Design the piece that locks a C13 cord into a C14 inlet by filling the gap between them.

Datum: the cord's shoulder, on the nose's axis. The soft PVC nose runs 18 mm or more forward. It is 23 mm wide and usually 15.5 mm high, 15.8 mm at most. Its two upper corners are cut at 45 degrees with 5.8 mm legs, and all corners are rounded to 4 mm. The inlet's recess is 24.25 x 16.3 mm and about 17 mm deep. Three pins enter the nose's front face, which must stay open.

It must hold by friction against a 50 N tug, then come out with the cord when a user pulls on it with 100 N. It may reach 12 mm behind the shoulder.

Indoors, 70 °C, UL 94 V-2, yellow throughout. We need 1,000,000 a year from a moulding shop that wants a trial for walls under 0.6 mm.

Only 0.25 to 0.4 mm a side is free above and below the nose, so this is a thin sleeve, injection moulded in unfilled yellow PA6 that can bend without cracking. The wall is 0.45 mm: much thinner would be hard to fill, and 0.6 mm would squeeze the largest nose by 0.35 mm a side. It still needs the shop's trial.

Seven low ribs add pressure along narrow lines. Six fade toward the front to wedge in gently; the top one runs on to the rim. The last 0.6 mm of wall tapers to 0.2 mm, so the rim enters the recess even round a 15.8 mm nose.

Draft is 0.5 degrees, as more would use up the gap. Two level pads on the bore's floor make up for it under the nose. The slanted corners allow one way up only.

Two tabs, 10.2 mm long and 9 mm wide at the root, pull the sleeve out. At 50 N each they see 13 MPa in tension.

The part in CadQuery (millimetres):

```python
"""Insert."""

from math import atan, cos, radians, sin, sqrt, tan
import cadquery as cq

BOSS_W, BOSS_H = 23, 15.8
BORE_W, BORE_H = BOSS_W + 0.1, BOSS_H  # at the mouth; the draft makes it snug on a usual boss, which is 15.5 high
LENGTH = 18.5
LEAD_L, LEAD = 0.5, 0.15  # lead-in at the mouth: length, and play a side; over the tabs' width their flare leads in
SLANT, CORNER_R = 5.8, 4  # legs of the two 45 degree corners that key it; radius of all six corners
WALL = 0.45
SWELL = 0.1  # more wall on the slants and in the corners, where the recess leaves room
DRAFT = 0.5
NOSE_L, RIM = 0.6, 0.2  # the wall tapers to a rim of 23.2 x 15.9, which enters the recess round the largest boss too
RIB_W, FLAT_RIB_W = 1.5, 2
SLANT_RIB_H, SIDE_RIB_H = 0.3, 0.25
FLAT_RIB_H = 0.1
RIB_FLANK, RIB_NOSE = 55, 0.05  # the top rib's flanks in degrees, and the bevel at its leading end
RIB_ROOT = 0.02  # how deep a rib's foot lies in the wall
FADE = ((0, 1), (0.8, 0.85), (0.92, 0.55), (1, 0.1))  # share of the way to the nose, share of the height
SIDE_RIB_Z = -1.8
FLOOR_RIB_X = 6.2  # under the wide flat they fade like the others
PAD_X, PAD_W, PAD_START, PAD_RAMP = 4.2, 1.8, 4.4, 50
PAD_H = 0.15  # over the floor at the mouth; they fade into it before the leading rim
TAB_L, TAB_W = 10.2, 9
TAB_R, TAB_ROOT_R = 2, 0.2
TAB_TAPER = 3  # degrees, each edge inward
UPPER_CURL, LOWER_CURL = 0.4, 1  # how far each tip stands out
HALF_W, HALF_H = BORE_W / 2 + WALL, BORE_H / 2 + WALL
BODY_L = LENGTH - NOSE_L
SLOPE = tan(radians(DRAFT))
NOSE_SLOPE = (WALL - RIM) / NOSE_L


def outline(y, grow=0, swell=0):
    """The bore's C13 outline, y from the mouth, grown all round, and by `swell` more at its corners."""
    w, h = BORE_W / 2 + grow, BORE_H / 2 + grow
    slant = SLANT + 2 * grow - (grow + swell) * sqrt(2)
    return (
        cq.Sketch()
        .polygon([(-w, -h), (w, -h), (w, h - slant), (w - slant, h), (slant - w, h), (-w, h - slant), (-w, -h)])
        .vertices("not <Y")
        .fillet(CORNER_R + grow)
        .reset()
        .vertices("<Y")
        .fillet(CORNER_R + grow - swell / (sqrt(2) - 1))
        .reset()
        .moved(cq.Location((0, 0, -y)))
    )


def on_wall(at, facing, y):
    """The workplane of a rib's section, y behind the point `at` of the mouth, on the face that looks `facing` degrees from straight up."""
    fall = y * SLOPE + max(y - BODY_L, 0) * NOSE_SLOPE
    across, up = sin(radians(facing)), cos(radians(facing))
    depth = fall + RIB_ROOT
    origin = (at[0] - depth * across, y, at[1] - depth * up)
    return cq.Workplane(cq.Plane(origin=origin, xDir=(up, 0, -across), normal=(0, -1, 0)))


def round_rib(at, facing, height, width=RIB_W):
    sections = [
        on_wall(at, facing, way * BODY_L)
        .moveTo(-width / 2, 0)
        .threePointArc((0, share * height + RIB_ROOT), (width / 2, 0))
        .close()
        .val()
        for way, share in FADE
    ]
    return cq.Workplane(obj=cq.Solid.makeLoft(sections, True))


def tab(curl):
    """A tab on top of the sleeve, from its inner face up."""
    # The arc leaves the mouth along the drafted wall
    bend = tan((atan(curl / TAB_L) - radians(DRAFT)) / 2) / 2
    mid_y, mid_z = -TAB_L / 2 - curl * bend, curl / 2 - TAB_L * bend
    tongue = (
        cq.Workplane("YZ", origin=(0, 0, BORE_H / 2))
        .moveTo(0, 0)
        .threePointArc((mid_y, mid_z), (-TAB_L, curl))
        .lineTo(-TAB_L, curl + WALL)
        .threePointArc((mid_y, mid_z + WALL), (0, WALL))
        .close()
        .extrude(TAB_W, both=True)
    )
    root = TAB_W / 2
    tip = root - TAB_L * tan(radians(TAB_TAPER))
    rim = BORE_W / 2  # the rim that it blends into
    plan = (
        cq.Workplane("XY")
        .polyline([
            (-tip, -TAB_L), (tip, -TAB_L), (root, 0), (rim, 0),
            (rim, WALL), (-rim, WALL), (-rim, 0), (-root, 0),
        ])
        .close()
        .extrude(BORE_H + WALL)
    )
    plan = plan.edges("|Z").edges(
        cq.selectors.BoxSelector((-TAB_W, -1, 0), (TAB_W, WALL / 2, BORE_H + WALL))
    ).fillet(TAB_ROOT_R)
    plan = plan.edges("|Z").edges("<Y").fillet(TAB_R)
    return tongue.intersect(plan)


# Sleeve, with its tapered nose
insert = (
    cq.Workplane("XZ")
    .placeSketch(
        outline(0, WALL, SWELL),
        outline(BODY_L, WALL - BODY_L * SLOPE, SWELL),
        outline(LENGTH, RIM - LENGTH * SLOPE, SWELL),
    )
    .loft(ruled=True)
)

# Top rib: at full height as far as its short nose on the leading rim
sections = []
for y, bevel in ((0, 0), (BODY_L, 0), (LENGTH - RIB_NOSE, 0), (LENGTH, RIB_NOSE)):
    foot, height = FLAT_RIB_W / 2, FLAT_RIB_H + RIB_ROOT - bevel
    top = foot - height / tan(radians(RIB_FLANK))
    sections.append(
        on_wall((0, HALF_H), 0, y)
        .polyline([(-foot, 0), (foot, 0), (top, height), (-top, height)])
        .close()
        .val()
    )
insert = insert.union(cq.Workplane(obj=cq.Solid.makeLoft(sections, True)))

# Round ribs: a pair each on the slants, the sides and the wide flat
inset = SLANT / 2 - (WALL + SWELL) / sqrt(2)
for side in (-1, 1):
    insert = (
        insert
        .union(round_rib((side * (BORE_W / 2 - inset), BORE_H / 2 - inset), side * 45, SLANT_RIB_H))
        .union(round_rib((side * HALF_W, SIDE_RIB_Z), side * 90, SIDE_RIB_H))
        .union(round_rib((side * FLOOR_RIB_X, -HALF_H), 180, FLAT_RIB_H, FLAT_RIB_W))
    )

# Bore, and a lead-in that leaves the tabs' roots their full wall
bore = cq.Workplane("XZ").placeSketch(outline(0), outline(LENGTH, -LENGTH * SLOPE)).loft(ruled=True)
flare = 2 * LEAD_L * (SLOPE + LEAD / LEAD_L)
half = TAB_W / 2 + TAB_ROOT_R
roots = (
    cq.Workplane("XY")
    .polyline([(-half, 0), (half, 0), (half + flare, 2 * LEAD_L), (-half - flare, 2 * LEAD_L)])
    .close()
    .extrude(HALF_H, both=True)
)
lead_in = (
    cq.Workplane("XZ")
    .placeSketch(outline(0, LEAD), outline(2 * LEAD_L, LEAD - flare))
    .loft(ruled=True)
    .cut(roots)
)
insert = insert.cut(bore).cut(lead_in)

# Pads
pads = (
    cq.Workplane("XY", origin=(0, 0, -BORE_H / 2))
    .pushPoints([(-PAD_X, (PAD_START + BODY_L) / 2), (PAD_X, (PAD_START + BODY_L) / 2)])
    .rect(PAD_W, BODY_L - PAD_START)
    .extrude(PAD_H, taper=PAD_RAMP)
)
insert = insert.union(pads)

# Tabs
insert = insert.union(tab(UPPER_CURL)).union(tab(LOWER_CURL).mirror("XY"))

result = insert
```
